On top of a robot's lift motor sits a spring-applied brake, which holds the arm when the power goes. Between motor and brake goes this shield: it closes the motor, and the brake's lined disc is pressed against it.

Requirements, from the motor housing's top face as z = 0, on the motor's axis:

- Housing: 84 outside, 70.05 bore, four M3 screws on a 77 circle at 45°, which run down through the shield and housing.
- Brake: three M3 screws on a 48 circle, the first at 60°; friction disc 40.5 across; 1 N m.
- The motor's hub turns in the middle, 24 across up to z = 2.
- The windings end 14 below z = 0.
- Dry, indoors; the disc may rub in an emergency stop at 3,000 rpm.
- 25 a year.

The disc rubs directly on this part, so it is steel: aluminium would score. C45 is turned from bar, drilled, tapped and blackened. Blackening usually ends in an oil bath, and oil on the friction face would let the arm slip: it is ordered without oil, and the face is degreased before the brake goes on.

The friction face is a plain flat ring, 5 mm above the housing. Below it a spigot 70 mm across goes 2 mm into the housing's bore with 0.05 mm of play, which centres the brake on the motor. It stays 12 mm above the windings. The middle is bored to 26 mm, 1 mm clear of the turning hub.

The brake's screws fall inside the spigot, so their M3 threads get the full 7 mm of metal. At 1 N m each carries only 1/0.024/3 = 14 N sideways. The four long screws pass through the outer rim in 3.4 mm holes.

CAD program (CadQuery, mm):

```python
"""Brake shield."""

import cadquery as cq

LIFT_MOTOR = dict(od=84, tie=77, shield=5, neck=24)
BRAKE = dict(pcd=48)
MOTOR_70X10 = dict(od=70)
SPIGOT = 2
CLEAR = {3: 3.4}

spigot = (
    cq.Workplane("XY")
    .circle(MOTOR_70X10["od"] / 2)
    .extrude(-SPIGOT)
    .faces("<Z")
    .edges()
    .chamfer(0.5)
)

shield = (  # the brake's disc rubs on its top
    cq.Workplane("XY")
    .circle(LIFT_MOTOR["od"] / 2)
    .extrude(LIFT_MOTOR["shield"])
    .edges("%CIRCLE")
    .chamfer(0.5)
    .union(spigot)
    .faces(">Z")
    .workplane(origin=(0, 0, 0))
    .hole(LIFT_MOTOR["neck"] + 2)
    .faces(">Z")
    .edges(cq.selectors.RadiusNthSelector(0))
    .chamfer(0.5)
)

# ties
shield = (
    shield.faces(">Z")
    .workplane(origin=(0, 0, 0))
    .polarArray(LIFT_MOTOR["tie"] / 2, 45, 360, 4)
    .hole(CLEAR[3])
)

# brake
shield = (
    shield.faces(">Z")
    .workplane(origin=(0, 0, 0))
    .polarArray(BRAKE["pcd"] / 2, 60, 360, 3)
    .hole(3)
)

result = shield
```
